- The piece that a rescuer's finger pulls to unlock a folding rescue board. It must be found at a glance and worked with a wet glove.
- It slides in a deck pocket. Datum: the middle of the pocket's floor.
- Pocket: 43.5 mm along the travel, 38 mm across, corners of 12 mm radius. The deck pad's top is 18 mm above the floor, and nothing may stand above that.
- It is carried by a 10 mm steel post, whose end stands 7 mm above the floor, with an M5 thread in it. The top 4 mm of the post have two flats, 9 mm apart along the travel.
- The post moves from 5 mm on one side of the middle to 5 mm on the other.
- Pull 20 N, at worst 50 N.
- Sand and salt water get in.
- Yearly need: 1,000.

The pocket and the travel fix the plan. With 10 mm of movement in 43.5 mm, a length of 32 mm leaves 0.75 mm at each end; a width of 36 mm leaves 1 mm at each side. The corners, at 11.5 mm, follow the pocket's.

It is milled from 6061-T6 flat bar, which needs no mould at this number, and anodised. It is red as drawn, which misses a need: the deck round the pocket is orange-red, so the slider hardly shows and is not found at a glance. It must be anodised black, which stands out there.

The block is 11 mm thick. It rides 4 mm above the floor, so sand can lie under it, and its top stays 3 mm below the pad's. A dish 3 mm deep leaves a rim about 3.5 mm wide for the glove to pull on, with its edges broken by 0.8 mm.

A slot 9.1 mm wide and 3 mm deep underneath fits the post's flats and stops the slider from twisting. The M5 screw is countersunk into the dish, out of the finger's way, with 5 mm of metal between dish and slot to hold it.

CAD program (build123d, mm):

```python
"""Lock slider. The origin is on the post's axis, in the slider's underside, 4 mm above the pocket's floor; Y runs along the travel, Z up."""

import math
from build123d import *

CLEARANCE = {3: 3.4, 4: 4.5, 5: 5.5, 6: 6.6}  # ISO 273, medium
SINK = 0.2  # countersunk heads lie so far under the face
SLIDER = (36, 32, 11, 11.5)
SLIDER_DISH = (29, 25, 8, 3)
POST_FLATS = 9
POST_KEY = 3
BOLT_SEAT = POST_FLATS + 0.1
KEY_SLOT = (13, BOLT_SEAT, 2.5)  # in the slider's underside: length, width, corner radius


def outline(corners, grow=0):
    """A face through corners (u, v, radius), grown all round; a radius of 0 leaves the corner sharp."""
    points = [Vector(u, v) for u, v, _ in corners]
    hand = math.copysign(1, sum(a.cross(b).Z for a, b in zip(points, points[1:] + points[:1])))
    turns = []
    for k, (point, (_, _, radius)) in enumerate(zip(points, corners)):
        a, b = (point - points[k - 1]).normalized(), (points[(k + 1) % len(points)] - point).normalized()
        half = math.atan2(a.cross(b).Z, a.dot(b)) / 2
        point += Vector((a + b).Y, -(a + b).X).normalized() * hand * grow / math.cos(half)
        radius = max(radius + grow * hand * math.copysign(1, half), 0) if radius else 0
        lead = radius * abs(math.tan(half))
        turns.append((point - a * lead, point + (b - a).normalized() * radius * (1 / math.cos(half) - 1), point + b * lead))
    edges = []
    for k, (start, middle, end) in enumerate(turns):
        edges.append(Edge.make_line(turns[k - 1][2], start))
        if (end - start).length > 1e-6:
            edges.append(Edge.make_three_point_arc(start, middle, end))
    face = Face(Wire(edges))
    return face if hand > 0 else -face


def rectangle(x, y, length, width, radius):
    return [(x + a * length / 2, y + b * width / 2, radius) for a, b in ((-1, -1), (1, -1), (1, 1), (-1, 1))]


def level(z):
    return Plane.XY.offset(z)


def turned(profile):
    """A solid of revolution from (radius, z) points."""
    with BuildPart() as body:
        with BuildSketch(Plane.XZ):
            Polygon(*profile, align=None)
        revolve(axis=Axis.Z)
    return body.part


def sink_d(thread):
    """The countersink for an ISO 10642 head."""
    return 2.24 * thread + 2 * SINK


def plate(corners, thickness, holes=(), hole=0, window=None):
    """A flat piece of even thickness, which stands on z = 0."""
    with BuildPart() as flat:
        with BuildSketch():
            add(outline(corners))
            if window:
                add(outline(window), mode=Mode.SUBTRACT)
            if holes:
                with Locations(*holes):
                    Circle(hole / 2, mode=Mode.SUBTRACT)
        extrude(amount=thickness)
    return flat.part


with BuildPart() as slider:
    add(plate(rectangle(0, 0, *SLIDER[:2], SLIDER[3]), SLIDER[2]))
    with BuildSketch(level(SLIDER[2])):  # finger dish
        add(outline(rectangle(0, 0, *SLIDER_DISH[:3])))
    extrude(amount=-SLIDER_DISH[3], mode=Mode.SUBTRACT)
    chamfer(slider.edges().group_by(Axis.Z)[-1], 0.8)
    with BuildSketch():
        add(outline(rectangle(0, 0, *KEY_SLOT)))
    extrude(amount=POST_KEY, mode=Mode.SUBTRACT)
    add(turned([(0, 0), (sink_d(5) / 2, 0), (CLEARANCE[5] / 2, (CLEARANCE[5] - sink_d(5)) / 2), (CLEARANCE[5] / 2, -SLIDER[2]), (0, -SLIDER[2])])
        .moved(Pos(0, 0, SLIDER[2] - SLIDER_DISH[3])), mode=Mode.SUBTRACT)

result = slider.part
```
